Design the pinion that takes power out through the hull wall of a pool cleaner to its track gears. There is one at each end of a cross shaft, so 40,000 a year.

Datum: the inner face of the teeth, with z pointing outboard, in mm. The pinion drives two 32-tooth gears at once, in glass-filled PBT: module 2, 20 degrees, teeth from z 0 to 8, axes 48 away. They must turn at half its speed. A bearing 12 × 24 × 6 sits in the hull wall, its seat's mouth at z −0.5. At the shaft's right end the bearing is flush with the mouth; at the left end it lies 1.5 mm deeper, and a wave spring 12.3 × 15 fills that gap. Only the inner race, 15.8 across, may be touched. The shaft is a hexagon, 7.938 across flats, ending at z −14 and tapped M4. The screw is M4 × 25 with a 12 mm washer, and 7.5 mm of it should enter the shaft.

Nothing may pass z 9. Running is flooded, without grease, at 240 rpm and up to 0.35 N m.

Half speed against 32 teeth makes 16 teeth, 32 mm on the pitch circle. The worst tooth load is 0.35 N m / 0.016 m = 22 N, about 5 MPa at the root of an 8 mm wide tooth. Moulded acetal carries that, and it runs without grease against glass-filled PBT.

Gear and journal are one piece, so the pinion goes in from outside, through the bearing and onto the shaft. The journal reaches z −24. Its last 10 mm is a hexagon socket, true at its floor and opening slightly toward the mouth for the core's draft. The wall over the hexagon's corners is only a little over 1 mm, the thinnest place in the part.

A shoulder 15 mm across meets only the bearing's inner race, or at the left end the wave spring that presses on that race. The screw's head sits in a recess down to z 3.5, which leaves 7.5 mm of thread in the shaft and keeps the head inside the limit.

The part in FreeCAD (millimetres):

```python
"""Cross pinion. z = 0 is the face of its teeth toward the chassis. Its journal passes through the bearing, and ends in a socket for the cross shaft."""

import math
import FreeCAD as App
import Part
from FreeCAD import Vector

BEARING_BORE = 12
HEX_BORE = 8
BOSS_X = 150.5
MODULE = 2
CROSS_TEETH = 16
TOOTH_W, GEAR_X = 8, BOSS_X + 0.5
CROSS_END = 137
CROSS_SOCKET = 10
CROSS_SCREW = GEAR_X + 3.5


def polar(radius, degrees):
    return radius * math.cos(math.radians(degrees)), radius * math.sin(math.radians(degrees))


def peg(start, end, diameter, draft=0.0):
    """A cylinder from start to end that narrows by the draft."""
    run = Vector(*end) - Vector(*start)
    if not draft:
        return Part.makeCylinder(diameter / 2, run.Length, Vector(*start), run)
    return Part.makeCone(diameter / 2, diameter / 2 - run.Length * math.tan(math.radians(draft)), run.Length, Vector(*start), run)


def hexagon(z, flats=HEX_BORE):
    corners = [Vector(*polar(flats / math.sqrt(3), 60 * k), z) for k in range(6)]
    return Part.makePolygon(corners + corners[:1])


def hex_bore(waist, end):
    """The seat on a hexagon shaft: true at its waist, with draft toward its end."""
    grow = abs(end - waist) * math.tan(math.radians(0.55))
    return Part.makeLoft([hexagon(waist), hexagon(end, HEX_BORE + 2 * grow)], True, True)


def around(count, first=0.0):
    return [first + 360 * k / count for k in range(count)]


def post(x, y, root, tip, diameter, draft=0.7):
    """An upright boss or hole with that diameter at its tip."""
    return peg((x, y, tip), (x, y, root), diameter, -draft)


def tooth_flank(teeth, module, radii, shift=0.0, thin=0.1):
    """Half the angle of an involute tooth at each radius, in degrees; thin: backlash taken off, in modules."""
    base = teeth * module / 2 * math.cos(math.radians(20))
    involute = lambda radius: math.tan(a := math.acos(min(base / radius, 1))) - a
    pitch = (math.pi / 2 + 2 * shift * math.tan(math.radians(20)) - thin) / teeth + involute(teeth * module / 2)
    return [math.degrees(pitch - involute(r)) for r in radii]


def toothed(teeth, flank, z=0.0):
    """A face with a tooth on x; flank: (radius, half angle) at the root, the flank's start, its middle and the tip."""
    edges = []
    for angle in around(teeth):
        up, down = ([Vector(*polar(r, angle + s * half), z) for r, half in flank] for s in (-1, 1))
        following = Vector(*polar(flank[0][0], angle + 360 / teeth - flank[0][1]), z)
        edges += [Part.makeLine(up[0], up[1]), Part.Arc(*up[1:]).toShape(), Part.makeLine(up[3], down[3]),
                  Part.Arc(*down[:0:-1]).toShape(), Part.makeLine(down[1], down[0]), Part.makeLine(down[0], following)]
    return Part.Face(Part.Wire(edges))


def flank_of(teeth, module, shift=0.0, thin=0.1, tip=1.0, root=1.25):
    pitch = teeth * module / 2
    low, high = pitch - (root - shift) * module, pitch + (tip + shift) * module
    start = max(pitch * math.cos(math.radians(20)), low + 0.25 * module)
    radii = [low, start, start + 0.45 * (high - start), high]
    return list(zip(radii, tooth_flank(teeth, module, radii, shift, thin)))


def spur(teeth, module, z=0.0, **form):
    return toothed(teeth, flank_of(teeth, module, **form), z)


def journal(shoulder, end):
    """A sleeve for a ball bearing, true at its shoulder, with draft and a lead-in."""
    r, way = BEARING_BORE / 2, math.copysign(0.4, end - shoulder)
    tip = r - 0.0096 * abs(end - shoulder)
    along = Vector(0, 0, way)
    sleeve = Part.makeCone(r, tip, abs(end - way - shoulder), Vector(0, 0, shoulder), along)
    lead_in = Part.makeCone(tip, tip - 0.4, abs(way), Vector(0, 0, end - way), along)
    return sleeve.fuse(lead_in)


floor, end, head = CROSS_END - GEAR_X, CROSS_END - CROSS_SOCKET - GEAR_X, CROSS_SCREW - GEAR_X
gear = spur(CROSS_TEETH, MODULE).extrude(Vector(0, 0, TOOTH_W))
gear = gear.fuse([peg((0, 0, 0), (0, 0, -0.5), 15), journal(-0.5, end)]).removeSplitter()
gear = gear.cut([post(0, 0, TOOTH_W, head, 21.6), post(0, 0, head, floor, 4.4, 0.55), hex_bore(floor, end)])

result = gear.removeSplitter()
Part.show(result)
```
